Design the undriven axle of a 10 t rail cart. It turns with its two wheels. Distances are from the cart's middle, alike on both sides.

- Bearings with an 80 mm bore, centred at 585, each carrying 34 kN.
- Wheels with a 70 mm bore, chamfered 3 mm at its inner end; the hub runs from 680 to 780. They are pressed on, and each has a key 20 × 12 × 80. The axle must set their distance.
- The rail may bear as far out as 770.
- A threaded stud holds each wheel's nuts. It screws in with M36 × 3, has a plain 30 mm tail to a depth of 68, and is locked by a 12 mm cross pin 53 deep.
- The nuts must be able to draw the hub tight.
- Our lathe takes bars up to 1,000 mm.

60 a year.

Bending rules: 34 kN × (770 − 585) mm is 6.3 kN m, which puts about 125 MPa into an 80 mm shaft. It reverses every turn, so I use quenched and tempered 42CrMo4.

At 1,556 the bar is too long for the lathe. Its wheel seats are milled, then seats and journals are ground, and the ends are tapped M36 for the studs.

The journals are 80.01, a light press in the bearings. At 680 the bar steps down to a 70.08 seat; the wheel stops against that shoulder, which fixes the gauge. A 3 mm radius eases the stress there, and the chamfer in the hub's bore clears it. Short tapers lead the bearings and wheels on.

The bar ends at 778, 2 mm inside the hub, so the nuts clamp the hub and not the axle. The pin's hole lies under the hub, which keeps the pin in.

CAD program (build123d, mm):

```python
"""Idle axle."""

import math
from build123d import *

GAUGE = 1435
SIDE_PLAY = 7.5
FLANGE_T = 20
WHEEL_W = 80
HUB_H = 10
WHEEL_X = GAUGE / 2 - SIDE_PLAY - FLANGE_T
HUB_START, HUB_END = WHEEL_X - HUB_H, WHEEL_X + WHEEL_W + HUB_H
AXLE_BAR = 81
AXLE_D = 80
JOURNAL_D = AXLE_D + 0.01
SEAT_D, SEAT_TIGHT, SEAT_ROOT = 70, 0.08, 3  # wheel seat, its press, and the radius at its shoulder
SEAT_LEAD, HUB_DRAW = (3, 0.3), 2  # length and depth of the tapers that lead in, and how far the hub stands proud for its nuts
AXLE_END = HUB_END - HUB_DRAW
JOURNAL_X = 530
SHANK_THREAD = 36
SHANK_PITCH = 3
PIN_D = 12
PIN_AT = 53
AXLE_TAP, AXLE_DRILL = 42, 70  # depths
WHEEL_KEY = (20, 12, 80, 7.5, 4.9)  # DIN 6885 width, height, length, depth in shaft and hub
WHEEL_KEY_X = (HUB_START + HUB_END) / 2
X, Y, Z = Vector(1, 0, 0), Vector(0, 1, 0), Vector(0, 0, 1)
SIDES = (-1, 1)


def at(origin, z=Z, x=None):
    """The place of a copy: its origin, and where its own z and x point."""
    return Location(Plane(origin, x_dir=x or (Y if abs(z.X) > 0.9 else X), z_dir=z))


def turned(points):
    """A solid of revolution about z, from (radius, z) points."""
    with BuildPart() as solid:
        with BuildSketch(Plane.XZ):
            Polygon(*points, align=None)
        revolve(axis=Axis.Z)
    return solid.part


def drill_point(diameter, angle=140):
    return diameter / 2 / math.tan(math.radians(angle / 2))


def tapped_hole(size, pitch, tapped, drilled, angle=140):
    """A blind tapped hole that runs from z = 0 along +z, with its drill's point."""
    core = round(size - pitch, 1) / 2
    return turned([(0, 0), (size / 2, 0), (size / 2, tapped), (core, tapped), (core, drilled), (0, drilled + drill_point(2 * core, angle))])


def keyway(key, diameter, middle):
    width, _, length, depth, _ = key
    with BuildPart() as slot:
        with BuildSketch(Plane((diameter / 2 - depth, 0, middle), x_dir=Z, z_dir=X)):
            SlotOverall(length, width)
        extrude(amount=2 * depth)
    return slot.part


def axle_end(start):
    """The ground outline of one end as (radius, distance from the middle): journal, shoulder and wheel seat, each with its lead-in."""
    journal, seat, (lead, dip) = JOURNAL_D / 2, (SEAT_D + SEAT_TIGHT) / 2, SEAT_LEAD
    return [(AXLE_BAR / 2, start - lead), (journal, start), (journal, HUB_START - lead), (journal - dip, HUB_START), (seat, HUB_START),
            (seat, AXLE_END - lead), (seat - dip, AXLE_END)]


right = JOURNAL_X

with BuildPart() as axle:
    with BuildSketch(Plane.XZ) as section:
        Polygon((0, -AXLE_END), *[(r, -z) for r, z in reversed(axle_end(JOURNAL_X))], *axle_end(right), (0, AXLE_END), align=None)
        fillet([section.vertices().sort_by_distance((SEAT_D / 2, side * HUB_START))[0] for side in SIDES], SEAT_ROOT)
    revolve(axis=Axis.Z)
    for side in SIDES:
        add(keyway(WHEEL_KEY, SEAT_D, side * WHEEL_KEY_X), mode=Mode.SUBTRACT)
        with Locations(at((0, 0, side * AXLE_END), -side * Z)):
            add(tapped_hole(SHANK_THREAD, SHANK_PITCH, AXLE_TAP, AXLE_DRILL, 118), mode=Mode.SUBTRACT)
        with Locations(at((0, 0, side * (AXLE_END - PIN_AT)), Y)):
            Cylinder(PIN_D / 2, AXLE_BAR, mode=Mode.SUBTRACT)

result = axle.part
```
